We need the piston that opens the lock of a pneumatic tool changer. Measure from the end face of the steel cam that it pushes. The cam has a 3 mm bore, and the two must stay together as one piece. The piston runs 8.7 mm in a 9 mm anodised bore, sealed by a 7 × 1 mm O-ring, on 4.5 to 6.9 bar. Beyond the cam's face it may be 2.5 mm long. At the end of the lock stroke it lands on the bore's flat floor, where air enters through a 2.5 mm hole near the centre, and it must still start back. It also carries a 5 × 1 mm magnet on that side, which a sensor reads through the aluminium wall. Temperature: 5 to 60 °C. Quantity: 1,000 a year.

Brass suits the three demands here: it slides well on an anodised bore, takes epoxy, and does not shield the magnet. The piece is turned from bar.

Only 2.5 mm of length holds both ring and magnet, because the magnet's pocket sits inside the ring groove, with 1.1 mm of wall between them. The groove is 1.3 mm wide, and its floor is 0.82 mm from the bore, so the 1 mm ring is squeezed by a sixth to a fifth. The body has 0.08 mm of play, so the ring seals and the brass only guides.

The pocket is 1.2 mm deep for a 1 mm magnet. The 0.2 mm left over lets air spread under the piston when it rests on the floor. A pilot 2.95 mm across and 3 mm long is bonded into the cam's bore.

CAD program (CadQuery, mm):

```python
"""Unlock piston."""

import cadquery as cq

EDGE = 0.2
LEAD_IN = 0.3
UNLOCK_BORE_D = 9
UNLOCK_PISTON_L = 2.5
PISTON_PLAY = 0.08
BONDED_PILOT_D = 2.95
PILOT_L = 3
GROOVE_DEPTH, GROOVE_W, GROOVE_FROM = 0.82, 1.3, 0.6  # the depth counts from the bore
MAGNET_HOLE = 5.1
MAGNET_DEPTH = 1.2


def ring_groove(bore, start):
    """The ring to cut from a round piece for an O-ring's groove."""
    floor = bore / 2 - GROOVE_DEPTH
    return cq.Workplane("XY", origin=(0, 0, start)).circle(bore).circle(floor).extrude(GROOVE_W)


bore = UNLOCK_BORE_D
length = UNLOCK_PISTON_L
pilot = BONDED_PILOT_D

body = cq.Workplane("XY").circle((bore - PISTON_PLAY) / 2).extrude(length).faces("<Z or >Z").edges().chamfer(EDGE)
body = body.union(cq.Workplane("XY").circle(pilot / 2).extrude(-PILOT_L))
body = body.faces("<Z").edges().chamfer(LEAD_IN)
body = body.cut(ring_groove(bore, GROOVE_FROM))
body = body.faces(">Z").workplane(origin=(0, 0, length)).hole(MAGNET_HOLE, MAGNET_DEPTH)

result = body
```
